Where a flat three-core lead (cores 1.3 mm thick at 1.35 mm pitch) leaves a small servo, this part keeps spray out, saves the lead from a sharp bend and takes any pull on it into the housing before it reaches the solder joints. The end wall is 0.9 mm thick and has a notch 5.2 mm wide and 3.5 high, open at the bottom, where a flat cover closes it afterwards; the lead's middle lies 2.3 mm above that cover. Behind the wall is a space 7.2 mm wide and 4.7 high, whose upright corners at the wall are rounded to 1.1 mm, and a circuit board begins 1.9 mm from the wall's outer face. The servo works from -40 to 70 °C, and 2,000 a year are built.

A boot that is only threaded on would let the lead slip through. I mould this one on to the lead in TPU, which bends with the cable.

Two flanges hold the wall between them. The inner one is 6.6 mm wide and 0.8 thick. It overlaps the notch by 0.7 mm at each side and 1.0 at the top, so a pull bears on metal, and it stays 0.2 mm clear of the board. With square upright edges it wouldn't seat flat, because the rounded corners of the space would stand up to 0.35 mm into them. Both edges therefore have a bevel on the side toward the wall, 0.7 mm across the flange's width and 0.4 deep. It starts at the side of the neck, whose root stays whole. A pull bears first on the flat wall over the notch, and on the corners as the TPU gives. The outer one, 6.6 x 4.5 mm, covers the notch from outside to within 0.05 mm of the seam.

The neck between them is as wide as the notch but 3.7 mm high, 0.2 more than the opening. The cover squeezes it when it closes, which seals the notch.

Outside, the body tapers from 5.4 x 3.4 to 4.8 x 2.2 mm and ends 6.3 mm from the wall, so its stiffness falls away along the lead. At the tip about 0.4 mm of TPU still surrounds the cores.

The model, in CadQuery:

```python
"""Cable boot. Moulded on to the lead, so that a pull goes through its inner flange into the case. x = 0 is the case's end wall, z = 0 the middle of the lead."""

import cadquery as cq

LOWER_SEAM = 1.8
LEAD_Z, WIRE_D, CORE_PITCH, LEAD_WEB = 4.1, 1.3, 1.35, 0.6
BOOT_FLANGE, BOOT_FLANGE_T, BOOT_FLANGE_R, BOOT_L = (6.6, 4.5), 1.2, 0.9, 6.3
BOOT_ROOT, BOOT_TIP, BOOT_R = (5.4, 3.4), (4.8, 2.2), 0.5
NOTCH_W, NOTCH_Z, BOOT_WALL, BOOT_INNER_T, BOOT_INNER_W, BOOT_INNER_Z = 5.2, 5.3, 0.9, 0.8, 6.6, 6.3
BOOT_SQUEEZE = 0.2  # the bottom cover presses the neck into its notch
BOOT_BEVEL = 0.4  # depth at the inner flange's edges, clear of the rounded corners behind the wall


def lead_outline():
    """Section of the flat three-core lead."""
    return (
        cq.Sketch()
        .push([(-CORE_PITCH, 0), (0, 0), (CORE_PITCH, 0)])
        .circle(WIRE_D / 2)
        .reset()
        .rect(2 * CORE_PITCH, LEAD_WEB)
        .clean()
    )


floor = LOWER_SEAM - LEAD_Z
flange = (
    cq.Workplane("XY", origin=(-BOOT_FLANGE_T, 0, 0))
    .box(BOOT_FLANGE_T, *BOOT_FLANGE, centered=(False, True, True))
    .edges("|X")
    .fillet(BOOT_FLANGE_R)
    .faces("<X")
    .edges()
    .fillet(BOOT_FLANGE_T / 4)
)
root = cq.Sketch().rect(*BOOT_ROOT).vertices().fillet(BOOT_R).reset()
tip = cq.Sketch().rect(*BOOT_TIP).vertices().fillet(BOOT_R).reset()
sleeve = (
    cq.Workplane("YZ", origin=(-BOOT_L, 0, 0))
    .placeSketch(tip, root.moved(cq.Location(cq.Vector(0, 0, BOOT_L - BOOT_FLANGE_T))))
    .loft()
)
neck = cq.Workplane("XY", origin=(0, 0, floor)).box(
    BOOT_WALL, NOTCH_W, NOTCH_Z - LOWER_SEAM + BOOT_SQUEEZE, centered=(False, True, False)
)
inner_flange = (  # bevelled from the neck outward
    cq.Workplane("XY", origin=(0, 0, floor))
    .polyline([
        (BOOT_WALL, -NOTCH_W / 2),
        (BOOT_WALL + BOOT_BEVEL, -BOOT_INNER_W / 2),
        (BOOT_WALL + BOOT_INNER_T, -BOOT_INNER_W / 2),
        (BOOT_WALL + BOOT_INNER_T, BOOT_INNER_W / 2),
        (BOOT_WALL + BOOT_BEVEL, BOOT_INNER_W / 2),
        (BOOT_WALL, NOTCH_W / 2),
    ])
    .close()
    .extrude(BOOT_INNER_Z - LOWER_SEAM)
)
lead = cq.Workplane("YZ").placeSketch(lead_outline()).extrude(BOOT_L, both=True)

result = flange.union(sleeve).union(neck).union(inner_flange).cut(lead)
```
